- Insulates the copper from the iron in one stator slot of a 220 V vacuum motor.
- Slot, measured from the motor's axis along its centreline, with half widths: lips at 18.3 (1.1), shoulders at 18.6 (2.7), outer corners at 24.5 (4.3), floor peak at 25.7 in the middle. Corners are R0.5.
- The stack is 56 long, with a plastic insulator 1.8 thick on each end.
- Coils are wound tight over it on both sides, and resin is then poured in.
- About 6 W of heat passes through each slot's walls.
- Winding up to 200 °C, high vacuum.
- 3,600 a year, twelve to a motor.

Film has to insulate without blocking the heat. PTFE of 0.25 mm stands 200 °C and gives off little gas. The slot's wall is about 24 mm round and 56 long, so 6 W through 0.25 mm costs 6 x 0.00025 / (0.25 x 0.00137) = 4 K. Twice the thickness would double that and take room from the copper.

The liner follows the slot from one tooth lip round to the other, so no wire meets bare iron at the shoulders. It is 58 long and laps each end insulator by 1, which covers the sharp edge of the stack. Its corners follow the slot's R0.5.

It is a flat strip, cut by laser and creased hot over a form, so it keeps its shape while it is pushed in. Its surface is etched, because resin won't stick to plain PTFE.

The model, in build123d:

```python
"""Slot liner."""

import math
from build123d import *

SLOTS, STATOR_SHEETS, STATOR_SHEET_T = 12, 160, 0.35
STACK_L = STATOR_SHEETS * STATOR_SHEET_T  # the stack is made up to this length by a sheet more or less
STATOR_ID = 34.8
TOOTH_W, SHOE_U, YOKE_U, TIP, SLOT_R = 4.4, 18.7, 24.8, (18, 3.7), 0.5
LINER_T, LINER_OVERHANG = 0.25, 1  # it lines the slot from tip to tip, and laps the end insulators


def polar(r, angle):
    return r * math.cos(math.radians(angle)), r * math.sin(math.radians(angle))


def turned(point, angle):
    c, s = polar(1, angle)
    return point[0] * c - point[1] * s, point[0] * s + point[1] * c


def slot_corners():
    """One stator slot about +x, from the bore round to the bore."""
    half_pitch = 180 / SLOTS
    side = [turned(p, -half_pitch) for p in (TIP, (SHOE_U, TOOTH_W / 2), (YOKE_U, TOOTH_W / 2))]
    side.insert(0, (STATOR_ID / 2 - 1, side[0][1]))
    return [*side, (YOKE_U / polar(1, half_pitch)[0], 0), *[(x, -y) for x, y in reversed(side)]]


def liner_corners():
    """The liner's outer face, which lies on the slot's wall, from tooth tip to tooth tip."""
    return [Vector(p) for p in slot_corners()[1:-1]]


# The liner is etched, so that the resin takes
with BuildPart() as liner:
    with BuildSketch():
        with BuildLine():
            FilletPolyline(*liner_corners(), radius=SLOT_R)
            offset(amount=LINER_T, side=Side.LEFT)
        make_face()
    extrude(amount=STACK_L + 2 * LINER_OVERHANG, dir=(0, 0, 1))

result = liner.part
```
